A robot's main joints are driven through two gear stages. This wheel takes the motor's torque to the intermediate shaft.

- Mating pinion: 13 teeth, module 1, 20° pressure angle, profile shift +0.4, centre distance 90 mm.
- Shaft seat: 22.04 mm diameter, with a 6 mm key standing 2.5 mm proud. It starts at a shoulder, the datum, and ends at 21 mm.
- The motor pinion's teeth run from −4 to 17 mm.
- Another gear's face lies at −3 mm. A casting wall stands at 19 mm, open only within a 47 mm bore round the shaft.
- In service the shaft drifts up to 2.5 mm toward the negative side and 0.3 mm back.
- Shaft torque: 67 Nm continuous, 180 Nm peak, both ways.
- Runs in oil. 3,000 a year.

The centre distance and pinion fix 167 teeth, with a shift of −0.4 to match the pinion's. The peak tooth force is 180 Nm / 83.5 mm = 2.2 kN, which calls for hard flanks: 16MnCr5, turned, hobbed, case-hardened and honed.

The teeth are 16 mm wide, from the shoulder outward. At either end of the shaft's drift they stay on the motor pinion and clear both the other gear and the wall. A hub carries the bore on to 20 mm for a longer grip. It is 43 mm across, so that it can enter the 47 mm bore.

The 22 mm bore is shrunk on with 0.04 mm of interference. That gives about 180 MPa and, at friction 0.12, about 280 Nm. The key is a safeguard against slip. The teeth are cut thin by 0.09 mm: 0.03 for running play, and the rest for growth in hardening.

CAD program (build123d, mm):

```python
"""Main first wheel."""

import math
from collections import namedtuple
from build123d import *

Teeth = namedtuple("Teeth", "module count mate shift start end cone datum topped play", defaults=(0, 0, 0, 0.03))
Round = namedtuple("Round", "start outside inside edge teeth keys", defaults=((), 0.5, None, ()))  # steps: (d, to) or (d, end d, to)
Key = namedtuple("Key", "width height length sunk corner", defaults=(0,))  # round-ended, or square with its corners eased


def polar(radius, angle, centre=(0, 0)):
    return (centre[0] + radius * math.cos(math.radians(angle)), centre[1] + radius * math.sin(math.radians(angle)))


PRESSURE_ANGLE = 20
SHIFT = 0.4
QUENCH_GROWTH = 0.001  # of a gear's diameter, at most
KEY_6 = Key(6, 6, 18, 3.5)
MAIN_FIRST = Teeth(1, 167, 13, -SHIFT, 0, 16)


def shift_at(teeth, level):
    return teeth.shift + (level - teeth.datum) * math.tan(math.radians(teeth.cone)) / teeth.module


def tip(teeth, level=0):
    from_small_end = (level - teeth.start if teeth.cone > 0 else teeth.end - level) / (teeth.end - teeth.start)
    return round(teeth.module * (teeth.count + 2 * (1 + shift_at(teeth, level) - teeth.topped * from_small_end)), 2)


def backlash(teeth):
    """A gear on fixed centres is cut thinner by its running play and by all that the quench can add. A wedged pair has none."""
    return 0 if teeth.cone else round(teeth.play + QUENCH_GROWTH * teeth.module * teeth.count * math.tan(math.radians(PRESSURE_ANGLE)), 3)


MAIN_FIRST_WHEEL = Round(0, [(tip(MAIN_FIRST), MAIN_FIRST.end), (43, 20)], [(22, 20)], 0.5, MAIN_FIRST, [(KEY_6, None)])
PLANES = {"X": Plane.YZ, "Y": Plane.XZ, "Z": Plane.XY}


def point(axis, level, spot=(0, 0)):
    u, v = spot[:2]
    return Vector({"X": (level, u, v), "Y": (u, level, v), "Z": (u, v, level)}[axis])


def plane(axis, level):
    return PLANES[axis].offset(-level if axis == "Y" else level)


def on(axis, level=0, spot=(0, 0), side=1, turn=0):
    """The place of a piece whose own Z lies along that axis."""
    return Plane(point(axis, level, spot), point(axis, 0, polar(1, turn)), point(axis, side)).location


def revolved(axis, profile, spot=(0, 0)):
    """A solid of revolution from points (d, level); a third size is the radius of the arc that leads to the point."""
    with BuildPart() as part:
        with BuildSketch(Plane(on(axis, 0, spot) * Rot(90, 0, 0))):
            with BuildLine():
                for a, b in zip(profile, [*profile[1:], profile[0]]):
                    if len(b) > 2:
                        RadiusArc((a[0] / 2, a[1]), (b[0] / 2, b[1]), -b[2])
                    elif a[:2] != b[:2]:
                        Line((a[0] / 2, a[1]), (b[0] / 2, b[1]))
            make_face()
        revolve(axis=Axis(point(axis, 0, spot), point(axis, 1)))
    return part.part


def stepped(start, steps, edge, hollow=False):
    """The points (d, level) along a stepped shaft or bore, with a chamfer on each proud corner."""
    way, points = -1 if hollow else 1, []
    for k, step in enumerate(steps):
        first, last, end = step[0], step[-2], step[-1]
        before = way * (first - steps[k - 1][-2]) / 2 if k else math.inf
        after = way * (last - steps[k + 1][0]) / 2 if k + 1 < len(steps) else math.inf
        plain = len(step) == 2
        points += [(first - 2 * way * edge, start), (first, start + edge)] if plain and before > edge else [(first, start)]
        points += [(last, end - edge), (last - 2 * way * edge, end)] if plain and after > edge else [(last, end)]
        start = end
    return list(dict.fromkeys(points))


def diameter(steps, level):
    return next(step[0] for step in steps if level <= step[-1])


def keyway_top(key, bore):
    return round(bore / 2 + key.height - key.sunk + 0.2, 1)


def half_tooth(module, count, shift, backlash, radius):
    """Half the angle that an involute tooth takes at that radius."""
    pressure = math.radians(PRESSURE_ANGLE)
    local = math.acos(min(1, module * count / 2 * math.cos(pressure) / radius))
    return math.degrees((math.pi / 2 + 2 * shift * math.tan(pressure) - backlash / module) / count + math.tan(pressure) - pressure - math.tan(local) + local)


def tooth_gap(module, count, shift, backlash):
    """One flank of a gap that lies along X, from the root outward."""
    root, top = module * (count / 2 - 1.25 + shift), module * (count / 2 + 1.1 + shift)
    base = max(root, module * count / 2 * math.cos(math.radians(PRESSURE_ANGLE)))
    radii = [root] * (base > root) + [base, 0.6 * base + 0.4 * top, top]
    return [polar(r, 180 / count - half_tooth(module, count, shift, backlash, r)) for r in radii]


def gap_sketch(flank):
    other = [(u, -v) for u, v in flank]
    with BuildSketch() as sketch:
        with BuildLine():
            for side in (flank, other):
                ThreePointArc(*side[-3:])
                if len(side) > 3:
                    Line(*side[:2])
            Line(flank[0], other[0])
            Polyline(flank[-1], (flank[-1][0] + 1, 0), other[-1])
        make_face()
    return sketch.sketch


def tapered_gaps(teeth):
    """The gaps of a wedged pair's gear, which have no backlash."""
    with BuildPart() as gap:
        loft([plane("Z", level) * gap_sketch(tooth_gap(teeth.module, teeth.count, shift_at(teeth, level), 0)) for level in (teeth.start, teeth.end)], ruled=True)
    return [Rot(0, 0, 360 * (k + 0.5) / teeth.count) * gap.part for k in range(teeth.count)]


def key_place(shape, axis, key, level):
    return Plane(point(axis, level, (round(diameter(shape.outside, level)) / 2 - key.sunk, 0)), point(axis, 1), point(axis, 0, (1, 0))).location


def make_key(key):
    with BuildPart() as part:
        with BuildSketch():
            RectangleRounded(key.length, key.width, key.corner) if key.corner else SlotOverall(key.length, key.width)
        extrude(amount=key.height)
    return part.part


shape = MAIN_FIRST_WHEEL
axis = "Z"

end = shape.outside[-1][-1]
inside = stepped(shape.start, shape.inside, shape.edge, True) if shape.inside else [(0, shape.start), (0, end)]
with BuildPart() as part:
    add(revolved(axis, stepped(shape.start, shape.outside, shape.edge) + inside[::-1]))
    if (teeth := shape.teeth) and teeth.cone:
        add(tapered_gaps(teeth), mode=Mode.SUBTRACT)
    elif teeth:
        gap = gap_sketch(tooth_gap(teeth.module, teeth.count, teeth.shift, backlash(teeth)))
        with BuildSketch(plane(axis, teeth.start)):
            with PolarLocations(0, teeth.count, 180 / teeth.count):
                add(gap)
        extrude(amount=teeth.end - teeth.start, dir=point(axis, 1), mode=Mode.SUBTRACT)
    for key, level in shape.keys:
        if level is None:
            with BuildSketch(plane(axis, shape.start)):
                Rectangle(keyway_top(key, shape.inside[0][0]), key.width, align=(Align.MIN, Align.CENTER))
            extrude(amount=end - shape.start, dir=point(axis, 1), mode=Mode.SUBTRACT)
        else:
            add(key_place(shape, axis, key, level) * make_key(key), mode=Mode.SUBTRACT)

result = part.part
```
